The dock of a robot vacuum has a recess that the robot backs into, and we want a white facing for its rear wall; the shell is dark. Datum: the wall's front face, the dock's middle (y) and the floor (z). The wall is 2.6 mm thick at its lower holes and 3.3 mm at its upper ones. It has a 4 mm hole at y -88, z 32, a slot 5.6 mm wide and 4 mm high at y 88, z 32, and 5.6 mm holes at y ±88, z 98. The recess is open at both sides, 237 mm wide, and, 11 mm ahead of the wall, 107 mm high from z 13 to 120. Toward the wall its floor rises at 5.3° and its roof falls at 4°, and they meet the wall in corners of 9 and 10 mm radius. A fixed tongue, 62 mm wide and 16.5 mm high, passes through at the bottom. Two infrared windows with 53 x 53 mm flanges need clear openings of 46 x 46 mm at y ±42, z 90. The parked robot's tail stops 27 mm from the wall. 50,000 a year, one per dock.

A flat sheet against the wall would leave no depth for the windows. I make a shallow tray whose face stands 11 mm ahead of the wall, 16 mm clear of the robot's tail. Its ends turn back to the wall in 12 mm corners, which close the gap at the open sides to 0.4 mm. The face is 2 mm thick, but 1.5 mm in a panel 46 mm wide and 29 mm high that is sunk into its front below each window.

Four pegs on the back, each with an upright rib 10 mm high, set the distance. The ribs rest on the wall across the holes, and 3.88 mm tips enter them. Only the round hole and the slot locate the part. The slot and the two upper holes are wide, so shrinkage over the 176 mm between pegs can't jam it there. The recess's floor and roof could jam it too, because they converge toward the wall. With only 0.05 mm of room at each, a tray 0.3 mm too high, which is ordinary for mouldings of this size, would stop (0.3 - 0.1) / (0.0925 + 0.07) = 1.2 mm short of the wall. So its upper and lower edges leave 0.4 mm at floor and roof, and its ends leave as much at the wall, where only the pegs and their ribs touch. Adhesive holds it, so no screws show.

Two square openings frame the windows, which are bonded on from behind, and a notch 62.4 mm wide clears the tongue. Injection-moulded ABS gives the white colour through the whole wall, bonds well, and forms pegs and openings in one shot. Solid pegs, 4.4 mm thick on a 2 mm face, would show on the front as sink marks, and so would ribs 1.6 mm thick. So each peg is cored from its tip down to the back of the face. The core is 2.3 mm wide at the tip and tapers to 2.1 mm, which leaves walls of 0.8 to 1.1 mm. The ribs are 1.2 mm thick.

The part in build123d (millimetres):

```python
"""Liner of the dock's recess. The wall's front face is at x = -7 and the robot comes from -x; y and z start at the brief's datum."""

import math
from functools import cache
from build123d import *

CUT, KEEP = Mode.SUBTRACT, Mode.INTERSECT
DRAFT = 0.7
WALL = 2.0
DOCK_B = 118.5
RECESS_X, LINER_X, FOOT_Z, FOOT_SLOPE, EAVE_Z, EAVE_SLOPE = -7, -18, 13, 0.0925, 120, 0.07
BEACON_Y, BEACON_W, BEACON_Z, BEACON_TOP, BEACON_PANEL_Z = 42, 46, 67, 113, 38
TONGUE_Y = 31
TONGUE_TOP = 16.5
LINER_PEGS = [(y, z) for y in (-88, 88) for z in (32, 98)]


def tan(angle):
    return math.tan(math.radians(angle))


def outline(corners, z=0.0, inset=0.0):
    """A closed outline through corners (x, y) or (x, y, radius), moved inward by inset."""
    if sum(a[0] * b[1] - b[0] * a[1] for a, b in zip(corners, corners[1:] + corners[:1])) < 0:
        corners = corners[::-1]
    points, bends = [Vector(c[0], c[1], z) for c in corners], []
    for k, point in enumerate(points):
        a, b = (point - points[k - 1]).normalized(), (points[(k + 1) % len(points)] - point).normalized()
        left_a, left_b, hand = Vector(-a.Y, a.X), Vector(-b.Y, b.X), math.copysign(1, a.cross(b).Z)
        point += (left_a + left_b) * (inset / (1 + a.dot(b)))
        if len(corners[k]) > 2 and corners[k][2]:
            radius = corners[k][2] - hand * inset
            run = radius * tan(a.get_angle(b) / 2)
            centre = point - a * run + left_a * (hand * radius)
            bends.append((point - a * run, centre + (point - centre).normalized() * radius, point + b * run))
        else:
            bends.append((point,))
    edges = []
    for bend, following in zip(bends, bends[1:] + bends[:1]):
        if len(bend) == 3:
            edges.append(Edge.make_three_point_arc(*bend))
        if (following[0] - bend[-1]).length > 1e-6:
            edges.append(Edge.make_line(bend[-1], following[0]))
    return Wire(edges)


def rect(x0, x1, y0, y1, r=0):
    return [(x0, y0, r), (x1, y0, r), (x1, y1, r), (x0, y1, r)]


def prism(corners, z0, z1, draft=DRAFT, inset=0.0):
    """The outline, true at z0, leaning inward by the draft on its way to z1."""
    if not draft:
        return Solid.extrude(Face(outline(corners, z0, inset)), (0, 0, z1 - z0))
    return Solid.make_loft([outline(corners, z0, inset), outline(corners, z1, inset + abs(z1 - z0) * tan(draft))], ruled=True)


def block(x0, x1, y0, y1, z0, z1, draft=0.0, r=0):
    return prism(rect(x0, x1, y0, y1, r), z0, z1, draft)


def along_x(corners, x0, x1, draft=0.0, inset=0.0):
    """A prism from corners (y, z)."""
    return prism(corners, x0, x1, draft, inset).moved(Plane.YZ.location)


def along_y(corners, y0, y1, draft=0.0, inset=0.0):
    """A prism from corners (x, z)."""
    return prism(corners, -y0, -y1, draft, inset).moved(Plane.XZ.location)


def rod(start, end, d, draft=0.0):
    way = Vector(end) - Vector(start)
    plane = Plane(start, z_dir=way)
    return Solid.make_cone(d / 2, d / 2 - way.length * tan(draft), way.length, plane) if draft else Solid.make_cylinder(d / 2, way.length, plane)


def foot_z(x):
    return FOOT_Z + (x - LINER_X) * FOOT_SLOPE


def eave_z(x):
    return EAVE_Z - (x - LINER_X) * EAVE_SLOPE


def recess(inset=0.0, lean=0.0):
    """The room under the overhang that the robot's tail enters."""
    return along_y([(-150, foot_z(-150)), (RECESS_X, foot_z(RECESS_X), 9), (RECESS_X + lean, eave_z(RECESS_X), 10), (-150, eave_z(-150))], -140, 140, 0, inset)


def beacon_opening(y, grow=0.0):
    return rect(y - BEACON_W / 2 - grow, y + BEACON_W / 2 + grow, BEACON_Z - grow, BEACON_TOP + grow)


LINER_PLAN = rect(LINER_X, 30, 1 - DOCK_B, DOCK_B - 1, 12)


@cache
def make_liner():
    with BuildPart() as liner:
        add(prism(LINER_PLAN, 0, 130, 0))
        add(prism(LINER_PLAN, 0, 130, 0, WALL), mode=CUT)
        add(recess(0.4), mode=KEEP)  # floor and roof converge toward the wall, and would jam a closer tray
        add(block(-30, 0, -TONGUE_Y - 0.2, TONGUE_Y + 0.2, 0, TONGUE_TOP + 0.2), mode=CUT)
        for y in (-BEACON_Y, BEACON_Y):
            add([along_x(beacon_opening(y), -20, -10), along_x(rect(y - BEACON_W / 2, y + BEACON_W / 2, BEACON_PANEL_Z, BEACON_Z + 1), -20, LINER_X + 0.5)], mode=CUT)
        for y, z in LINER_PEGS:
            add([rod((LINER_X + 1, y, z), (RECESS_X, y, z), 4.4, 0.9), rod((RECESS_X, y, z), (RECESS_X + 2.9, y, z), 3.88), along_x(rect(y - 0.6, y + 0.6, z - 5, z + 5), LINER_X + 1, RECESS_X, DRAFT)])
            add(rod((RECESS_X + 2.9, y, z), (LINER_X + WALL, y, z), 2.3, 0.5), mode=CUT)  # a solid peg would leave a sink mark on the face
    return liner.part


result = make_liner()
```
